Rain and spray must stay out of the joint between a boat model's deck floor, 1.2 mm sheet, and the 1.5 mm top plate of the strut below. Measured forward from the plate's aft fold, the joint is 214 mm wide up to 296 mm, then closes in arcs of 165 mm radius to a tip at 450 mm. The plate has a cable opening 140 mm wide, from 42 to 382 mm, with 45 mm corners. Fifteen M4 screws pull the joint down on spacers 8 mm across and 2 mm high: pairs 84 mm off centre at 30, 100, 170, 240 and 310 mm, a pair 28 mm off centre at 30 mm, a pair 58 mm off centre at 385 mm, and one on the centre line at 418 mm. Two joints a year.

Both faces are thin welded sheet and will not be flat, so the seal must be soft and forgiving. I use closed-cell EPDM foam, 3 mm thick. The spacers stop it at 2 mm, a squeeze of 33 % at the screws, which leaves some in hand where the sheets bow between them.

The foam covers the whole joint face, 37 mm wide along the sides. That leaves about 8 mm or more of unbroken foam between any screw and the cable opening, and more outside.

Width costs force, so the grade must be soft. At 35 kPa the roughly 41,000 mm² push back with 1.4 kN, about 95 N a screw; a firmer foam would bow the sheets and lose squeeze midway. The holes are 8.1 mm, so the spacers can be bonded in and the gasket laid as one piece. A laser cuts it from sheet without a die.

CAD program (CadQuery, mm):

```python
"""Strut gasket. y runs forward, and the plate's aft fold, from which the brief measures, lies at y = 550."""

from math import acos, cos, sin, sqrt
import cadquery as cq

GASKET_T = 3
SPACER_D = {3: 6, 4: 8}
SPACER_HOLE = {d: outside + 0.1 for d, outside in SPACER_D.items()}  # the spacers are bonded into their gaskets
DECK_HALF = 107
KNUCKLE_Y = 550
STRUT_ARC_Y = 846
STRUT_ARC_R = 165
HEAD_SCREW_X, HEAD_SCREW_Y, HEAD_SCREW_PITCH, HEAD_NOSE_SCREWS = 84, 580, 70, [(0, 968), (58, 935), (-58, 935)]
HEAD_SCREWS = [*[(s * HEAD_SCREW_X, HEAD_SCREW_Y + HEAD_SCREW_PITCH * k) for k in range(5) for s in (1, -1)], *HEAD_NOSE_SCREWS,
               *[(s * HEAD_SCREW_X / 3, HEAD_SCREW_Y) for s in (1, -1)]]  # all round the strut's gasket
HEAD_WINDOW = (140, 592, 932)


def strut_plan(aft):
    """The aft strut in plan, from a station to its ogive nose."""
    centre_x = STRUT_ARC_R - DECK_HALF
    nose_y = STRUT_ARC_Y + sqrt(STRUT_ARC_R**2 - centre_x**2)
    mid_angle = acos(centre_x / STRUT_ARC_R) / 2
    mid_x = STRUT_ARC_R * cos(mid_angle) - centre_x
    mid_y = STRUT_ARC_Y + STRUT_ARC_R * sin(mid_angle)
    return (
        cq.Workplane("XY")
        .moveTo(-DECK_HALF, aft)
        .lineTo(DECK_HALF, aft)
        .lineTo(DECK_HALF, STRUT_ARC_Y)
        .threePointArc((mid_x, mid_y), (0, nose_y))
        .threePointArc((-mid_x, mid_y), (-DECK_HALF, STRUT_ARC_Y))
        .close()
    )


def head_window():
    width, aft, fore = HEAD_WINDOW
    return (
        cq.Workplane("XY", origin=(0, (aft + fore) / 2, 0))
        .rect(width, fore - aft)
        .extrude(GASKET_T)
        .edges("|Z")
        .fillet(45)
    )


screw_holes = cq.Workplane("XY").pushPoints(HEAD_SCREWS).circle(SPACER_HOLE[4] / 2).extrude(GASKET_T)

result = strut_plan(KNUCKLE_Y + 0.2).extrude(GASKET_T).cut(head_window()).cut(screw_holes)
```
